A rod holds our palletizing arm's wrist level, and this lever is what it pulls on. Datum: the wrist pin's axis and the wrist's mid-plane; x ahead, y up, z sideways.

The wrist, an aluminium casting, offers a machined pad at z = 97, 226 × 76 mm, centred at (247, −90). It has four M16 threads at 180 × 38 mm and two 16 mm dowels, 58 mm either side of the centre: the rear one round, the front one with a diamond head.

The rod's 25 mm pin lies at (310, 215). It enters your part 34 mm deep from z = 118, and is drawn in by an M12 screw from behind. The rod, 38 mm thick, runs in the plane z = 142 and pulls with up to 9 kN: backward, anywhere from 15° below level up to upright and 20° beyond.

A motor stands at x = 190 to 352, up to y = 121 and out to z = 65. It's a dusty place. 400 a year.

Between the motor at z = 65 and the rod's inner side at z = 123 there is room for a flat lever with a thick boss at its tip. Sand-cast ductile iron gives both in one piece at 400 a year.

The plate is 17 mm thick, or 19 with its machined pad. It is broad at the foot, where bending is greatest, and narrows to 84 mm at the boss. The rod pulls 34.5 mm outside the plate's middle, which makes 9 × 34.5 = 310 N m. That is worst with the rod upright, when it bends the narrow end with 6 × 310,000 / (84 × 17²) = 77 MPa, which is low for this iron.

The boss runs from z = 68 to 118. That is deep enough for a 36 mm bore and the wall that the M12 screw pulls against, and it passes above the motor.

Four 17.5 mm holes take the M16 screws. The dowel holes are reamed 0.02 mm over, so the lever comes off and returns to the same place.

The model, in CadQuery:

```python
"""Wrist lever."""

from math import asin, atan2, cos, hypot, pi, radians, sin, tan
import cadquery as cq

ROD_AHEAD = 310
ROD_ABOVE = 215
DRAFT = 1.5
LEAD_IN = 1
CLEARANCE = {3: 3.4, 4: 4.5, 5: 5.5, 6: 6.6, 8: 9, 10: 11, 12: 13.5, 14: 15.5, 16: 17.5, 20: 23}
SPOT_FACE = 26
HORN_DOWEL_D = 16
DOWEL_SLIP = 0.02
ROD_LUG_R, ROD_LUG_NEAR, ROD_LUG_FAR = 46, 68, 118  # the boss's radius, and its two faces from the wrist's mid-plane
HORN_SEAT, HORN_THICK = 97, 19  # the lever is bolted on, so that a cutter reaches the motor's seat
HORN_PAD_AT, HORN_PAD, HORN_SCREW_PITCH = (247, -90), (226, 76), (180, 38)
ROD_PIN_D = 25
ROD_PIN_DEPTH = 36
SLOPE = tan(radians(DRAFT))


def belt(workplane, circles):
    """The outline of a belt laid anticlockwise round circles (x, y, radius)."""
    ways = [atan2(b[1] - a[1], b[0] - a[0]) - asin((b[2] - a[2]) / hypot(b[0] - a[0], b[1] - a[1])) for a, b in zip(circles, circles[1:] + circles[:1])]
    for k, (x, y, radius) in enumerate(circles):
        wrap = (ways[k] - ways[k - 1]) % (2 * pi)
        start, halfway, end = [(x + radius * sin(ways[k - 1] + wrap * t), y - radius * cos(ways[k - 1] + wrap * t)) for t in (0, 0.5, 1)]
        workplane = workplane.lineTo(*start) if k else workplane.moveTo(*start)
        workplane = workplane.threePointArc(halfway, end)
    return workplane.close()


horn = [(150, -110, 24), (344, -110, 24), (ROD_AHEAD, ROD_ABOVE, ROD_LUG_R - 4), (118, 35, 40)]
middle = HORN_SEAT + 10
horn_top = HORN_SEAT + HORN_THICK

# A cast plate, drafted both ways from the parting, with rounded edges
upper = belt(cq.Workplane("XY", origin=(0, 0, middle)), horn).extrude(horn_top - middle, taper=DRAFT)
lower = belt(cq.Workplane("XY", origin=(0, 0, middle)), horn).extrude(HORN_SEAT + 2 - middle, taper=DRAFT)
plate = upper.union(lower).faces("<Z or >Z").edges().fillet(3)

pad = (
    cq.Workplane("XY", origin=(*HORN_PAD_AT, middle))
    .placeSketch(cq.Sketch().rect(HORN_PAD[0] - 8, HORN_PAD[1] - 8).vertices().fillet(16))
    .extrude(HORN_SEAT - middle, taper=DRAFT)
)

# A cast boss along Z, drafted both ways from the parting
rod_lug = (
    cq.Workplane("XZ", origin=(ROD_AHEAD, ROD_ABOVE, 0))
    .polyline([
        (0, ROD_LUG_NEAR),
        (ROD_LUG_R - (middle - ROD_LUG_NEAR) * SLOPE, ROD_LUG_NEAR),
        (ROD_LUG_R, middle),
        (ROD_LUG_R - (ROD_LUG_FAR - middle) * SLOPE, ROD_LUG_FAR),
        (0, ROD_LUG_FAR),
    ])
    .close()
    .revolve(360, (0, 0), (0, 1))
)

part = plate.union(pad).union(rod_lug)

# The rod pin's seat with its lead-in, and the screw hole behind it
part = (
    part.copyWorkplane(cq.Workplane("XY", origin=(ROD_AHEAD, ROD_ABOVE, ROD_LUG_FAR)))
    .pushPoints([(0, 0)])
    .cskHole(ROD_PIN_D, ROD_PIN_D + 2 * LEAD_IN, 90, depth=ROD_PIN_DEPTH)
    .pushPoints([(0, 0)])
    .hole(CLEARANCE[12])
)

# The horn's screws and dowels
part = (
    part.copyWorkplane(cq.Workplane("XY", origin=(*HORN_PAD_AT, horn_top)))
    .rarray(*HORN_SCREW_PITCH, 2, 2)
    .cboreHole(CLEARANCE[16], SPOT_FACE, 1)
    .pushPoints([(-58, 0), (58, 0)])
    .hole(HORN_DOWEL_D + DOWEL_SLIP)
)

result = part
```
